A ball-shaped hand grip turns on a tall, fixed axle. Two 6900 ball bearings (10 x 22 x 6 mm) carry it, one near the foot and one near the top, and their inner rings have to be held apart.

Heights are from the collar on which the lower bearing rests:

- lower bearing 0 to 6 mm, upper bearing 100 to 106 mm;
- axle 10 mm in diameter;
- inner rings 13.8 mm in diameter on their side faces;
- round it all turns a hollow stem with an 18 mm bore, which must not be touched.

A patient may lean on the grip with 600 N. Most of it rests on the lower bearing; what the upper bearing's tight fit passes on goes down through this part, so it must bear all 600 N. The bearings are otherwise not clamped. It is used indoors and must not rust on the axle. 150 are made a year.

The part is a long tube that stands still on the axle while the stem turns round it. Its length is the distance between the bearings, 100 - 6 = 94 mm.

The outside has to stay on the inner rings' faces, 13.8 mm across, so I take 13 mm. That also leaves 2.5 mm to the turning stem. The bore is 10.2 mm, an easy fit on the axle even with plating.

The ends are left square, without chamfers, to keep the whole thin ring as bearing face. It measures 51 mm², so 600 N gives 12 MPa.

It is made on the lathe from 42CrMo4 bar. The hole is more than nine diameters deep, so it is drilled from both ends. Barrel zinc plating keeps rust away from the outside and the ends. It reaches only about one diameter into so long a bore, and the middle stays nearly bare, so the bore is greased all along before the part goes on the axle.

The model, in build123d:

```python
"""Axle spacer. Stands between the inner rings

z = 0 is its lower end, 6 mm above the collar. BALL_STEM_Z and BALL_BEARING are the undersides of the lower and the
upper bearing, measured from the underside of the grip's base plate, which lies 6 mm below the collar's bearing face.
"""

import math
from build123d import *

BASE_T = 4
AXLE_D = 10
AXLE_COLLAR = 2
BALL_BEARING = 106


def outline(points, plane=Plane.XY):
    """A face through (x, y) or (x, y, r): r rounds that corner, and a negative r chamfers it."""
    spots, turns = [Vector(*p[:2]) for p in points], []
    for k, (p, here) in enumerate(zip(points, spots)):
        r = p[2] if len(p) > 2 else 0
        a, b = (spots[k - 1] - here).normalized(), (spots[(k + 1) % len(spots)] - here).normalized()
        half = math.radians(a.get_angle(b)) / 2
        back = r / math.tan(half) if r > 0 else -r
        turns.append((here + a * back, here + (a + b).normalized() * (r / math.sin(half) - r) if r > 0 else None, here + b * back))
    edges = []
    for (start, middle, end), (following, _, _) in zip(turns, turns[1:] + turns[:1]):
        if middle is not None:
            edges.append(Edge.make_three_point_arc(start, middle, end))
        elif (end - start).length > 1e-6:
            edges.append(Edge.make_line(start, end))
        if (following - end).length > 1e-6:
            edges.append(Edge.make_line(end, following))
    face = Face(Wire(edges))
    return plane * (face if face.normal_at().Z > 0 else -face)


def turn(*points):
    """Revolves an outline of (radius, z) about Z."""
    revolve(outline(points, Plane.XZ), Axis.Z)


def rod(d, length, edge=0.5, bore=0):
    turn((bore / 2, 0), (d / 2, 0, -edge), (d / 2, length, -edge), (bore / 2, length))


BALL_STEM_Z = BASE_T + AXLE_COLLAR

with BuildPart() as spacer:
    rod(AXLE_D + 3, BALL_BEARING - BALL_STEM_Z - 6, 0, AXLE_D + 0.2)

result = spacer.part
```
